This ring joins a robot's turning base reducer to its turret and encloses the gears between them. Heights count from the reducer's flange face.

- Reducer: body 150 mm across, standing 12 mm up with an O-ring at 5; twelve M8 bolts on a 166 circle, the first at 15°.
- Fixed lip seal for a 190 mm shaft, at 10 to 20. The fixed base ends at 20 and is 234 across there.
- Gears: they sweep 84 mm radius between 16 and 33.
- Gear lid: 224 across, underside at 38, with an O-ring round it at 43; six M5 screws on a 202 circle, the first at 30°.
- Turret: sits at 57 in a 266 recess, 8 deep; M6 screws at radius 128, at ±55, ±85, ±115 and ±165°; 8 mm dowels at radius 126, ±30°.
- Calibration: a two-pin fork, set across the gap to the base, needs a 3 mm hole 3.5 deep in the ring's side, at 35°, height 28.

Old grease leaves sideways at 165°, height 35, through an M6 x 1 valve. The ring bears 570 N m of torque and 980 N m of tilting, in dust. We need 300 a year.

One piece has to centre the reducer, seal, lid and turret on the same axis. I turn it from tube and cut the reducer's seat and the seal's land in one chucking, so the lip runs true. Bare aluminium is far softer than the 45 HRC that a lip seal wants, and dust would score it. So I turn the land to 189.9 mm and, with all else masked, have it coated 0.05 mm thick with electroless nickel of about 500 HV, or 49 HRC. Polished, it is 190 mm across. Its wear is still to be tested.

The gear room is 176 mm across, which leaves 4 mm round the sweeping gears. Between it and the 190 land the wall is 7 mm. That is the weakest section, with a modulus of 178,000 mm³, and 980 N m makes 5.5 MPa there.

The threads matter more. The flange under the turret is only 9 mm thick, or 1.5 diameters of M6, so I take 7075-T6. The M8 threads get 14 mm. Above the base the ring widens to 245 mm and leaves a 2 mm gap over the base's top. The grease port is drilled from that rim straight into the gear room. The thread's 5 mm drill would leave only 0.5 mm under the lid's seat if it went all the way, and might break through. So the thread is 6 mm long, its drill goes 3 mm further for the tap and ends at the seat's edge, and a 3 mm bore goes on from there, which leaves 1.5 mm.

The part in build123d (millimetres):

```python
"""Axis 1 ring. z counts from the floor; the reducer's flange face, the brief's datum, lies at z = 90."""

import math
from build123d import *

LEAD = 0.5  # lead-in chamfers
PLAY = 0.04
WIDE_PLAY = 0.15
PITCH = {2.5: 0.45, 3: 0.5, 4: 0.7, 5: 0.8, 6: 1, 8: 1.25, 10: 1.5, 16: 2}
DRILL_POINT = 118
ZERO_FORK = 3
ZERO_DEEP = 3.5
GREASE_THREAD = 5.5
GREASE_BORE = 3  # beyond the thread's drill; it leaves 1.5 under the lid's seat
SLEW_SEAL = (190, 210, 10)  # the land's 190 includes 0.05 of electroless nickel all round
DOG_ANGLE = 270
RING_R, RING_Z, RING_GROOVE_R = 122.5, (112, 134), 118
RING_FLANGE_R, RING_FLANGE_Z = 133, (138, 147)
TURRET_SCREW_R, TURRET_SCREW_ANGLES = 128, (115, 165, -165, -115)
TURRET_SIDE_ANGLES = (55, 85, -85, -55)  # low heads beside the turret's side walls, where a straight driver passes
TURRET_DOWEL, TURRET_DOWEL_R, TURRET_DOWEL_ANGLES = (8, 22), 126, (30, -30)
SLEW_GREASE_OUT = (165, 125)
SLEW_ZERO_ANGLE = 35
SLEW_FLANGE_Z = (74, 90)
SLEW_BODY_D = 150
SLEW_CASE_PCD = 166
GEAR_ROOM_R, GEAR_LID_R, GEAR_LID_Z, GEAR_LID_PCD = 88, 112, (128, 138), 202
PINION_Z = (106, 123, 133)
TURRET_SEAT_Z = 154


def polar(r, angle, x=0, y=0):
    return x + r * math.cos(math.radians(angle)), y + r * math.sin(math.radians(angle))


def bolt_circle(pcd, count, first=0):
    return [polar(pcd / 2, first + 360 * k / count) for k in range(count)]


def on_z(points, z, out=1):
    """Places on a face square to z; the z of each place points out of the face."""
    return [Plane((x, y, z), x_dir=(1, 0, 0), z_dir=(0, 0, out)).location for x, y in points]


def round_z(r, angle, z, x=0):
    """A place on a drum about z, looking outward."""
    u, v = polar(r, angle)
    return Plane((x + u, v, z), x_dir=(0, 0, 1), z_dir=(u, v, 0)).location


def sunk(places, depth):
    return [place * Pos(0, 0, -depth) for place in places]


def outline(points):
    """A polygon; a third number rounds that corner."""
    with BuildSketch() as sketch:
        with BuildLine():
            Polyline(*[p[:2] for p in points], close=True)
        make_face()
        for x, y, r in (p for p in points if len(p) > 2 and p[2]):
            fillet(sketch.vertices().sort_by_distance((x, y, 0))[0], r)
    return sketch.face()


def chamfered(profile):
    """A turned profile of (r, z), with a chamfer at each corner that has a third number."""
    points = []
    for before, (r, z, *size), after in zip(profile[-1:] + profile[:-1], profile, profile[1:] + profile[:1]):
        for other in (before, after) if size else ():
            share = size[0] / math.hypot(other[0] - r, other[1] - z)
            points.append((r + (other[0] - r) * share, z + (other[1] - z) * share))
        if not size:
            points.append((r, z))
    return points


def lathe(profile, on=Plane.XY, mode=Mode.ADD, rounded=False):
    """Revolves (r, z) about the normal of on; third numbers are chamfers, or radii if rounded."""
    face = outline(profile if rounded else chamfered(profile))
    revolve(on.location * (Plane.XZ * face), Axis(on.origin, on.z_dir), mode=mode)


def bore_all(places, profile):
    cutter = Solid.revolve(Plane.XZ * outline(profile), 360, Axis.Z)
    add([place * cutter for place in places], mode=Mode.SUBTRACT)


def drilled(places, d, depth, above=0):
    bore_all(places, [(0, above), (d / 2, above), (d / 2, -depth), (0, -depth)])


def pointed(places, d, depth):
    """Blind holes that end in the drill's point."""
    bore_all(places, [(0, 1), (d / 2, 1), (d / 2, -depth), (0, -depth - d / 2 / math.tan(math.radians(DRILL_POINT / 2)))])


def tapped(places, m, depth, through=False, above=0):
    """Threads at their major diameter; under a blind one the core drill goes three pitches on."""
    core, end = (m - PITCH[m]) / 2, depth + 3 * PITCH[m]
    tip = [(0, -depth)] if through else [(core, -depth), (core, -end), (0, -end - core / math.tan(math.radians(DRILL_POINT / 2)))]
    bore_all(places, [(0, above), (m / 2, above), (m / 2, -depth), *tip])


def grease_ports(places, depth):
    """An M6 thread, and a narrower bore that goes on into the grease room."""
    drilled(places, GREASE_BORE, depth)
    tapped(places, 6, GREASE_THREAD + 0.5, above=1)


RING_ZERO = round_z(RING_R, SLEW_ZERO_ANGLE, RING_Z[0] + 6)
SLEW_OUTLET = round_z(RING_R, *SLEW_GREASE_OUT)
CASE_BOLTS = on_z(bolt_circle(SLEW_CASE_PCD, 12, DOG_ANGLE - 15), SLEW_FLANGE_Z[0], -1)  # the first two also hold a stop for the turret's turning, between them at DOG_ANGLE
GEAR_LID_SCREWS = on_z(bolt_circle(GEAR_LID_PCD, 6, 30), GEAR_LID_Z[1])
TURRET_SCREWS, TURRET_SIDE_SCREWS = (on_z([polar(TURRET_SCREW_R, angle) for angle in angles], TURRET_SEAT_Z) for angles in (TURRET_SCREW_ANGLES, TURRET_SIDE_ANGLES))
TURRET_DOWELS = on_z([polar(TURRET_DOWEL_R, angle) for angle in TURRET_DOWEL_ANGLES], RING_FLANGE_Z[1])


def fit(d, play=PLAY):
    """The radius of a pilot that slips into a seat of diameter d."""
    return (d - play) / 2


SLEW_RING = [(SLEW_BODY_D / 2, SLEW_FLANGE_Z[1], LEAD), (SLEW_SEAL[0] / 2, SLEW_FLANGE_Z[1], 1.5), (SLEW_SEAL[0] / 2, RING_Z[0]), (RING_R, RING_Z[0], LEAD), (RING_R, RING_Z[1]),
             (RING_GROOVE_R, RING_Z[1]), (RING_GROOVE_R, RING_FLANGE_Z[0]), (fit(2 * RING_FLANGE_R, WIDE_PLAY), RING_FLANGE_Z[0]), (fit(2 * RING_FLANGE_R, WIDE_PLAY), RING_FLANGE_Z[1], 1),
             (GEAR_LID_R, RING_FLANGE_Z[1], 1), (GEAR_LID_R, GEAR_LID_Z[0]), (GEAR_ROOM_R, GEAR_LID_Z[0], LEAD), (GEAR_ROOM_R, PINION_Z[0] - 2), (SLEW_BODY_D / 2, PINION_Z[0] - 2)]

with BuildPart() as ring:
    lathe(SLEW_RING)
    tapped(sunk(CASE_BOLTS, SLEW_FLANGE_Z[1] - SLEW_FLANGE_Z[0]), 8, 14, through=True)
    tapped(sunk(GEAR_LID_SCREWS, GEAR_LID_Z[1] - GEAR_LID_Z[0]), 5, 11)
    tapped(sunk(TURRET_SCREWS + TURRET_SIDE_SCREWS, TURRET_SEAT_Z - RING_FLANGE_Z[1]), 6, RING_FLANGE_Z[1] - RING_FLANGE_Z[0], through=True)
    drilled(TURRET_DOWELS, TURRET_DOWEL[0], RING_FLANGE_Z[1] - RING_FLANGE_Z[0])
    grease_ports([SLEW_OUTLET], RING_R - GEAR_ROOM_R + 1)
    pointed([RING_ZERO], ZERO_FORK, ZERO_DEEP)

result = ring.part
```
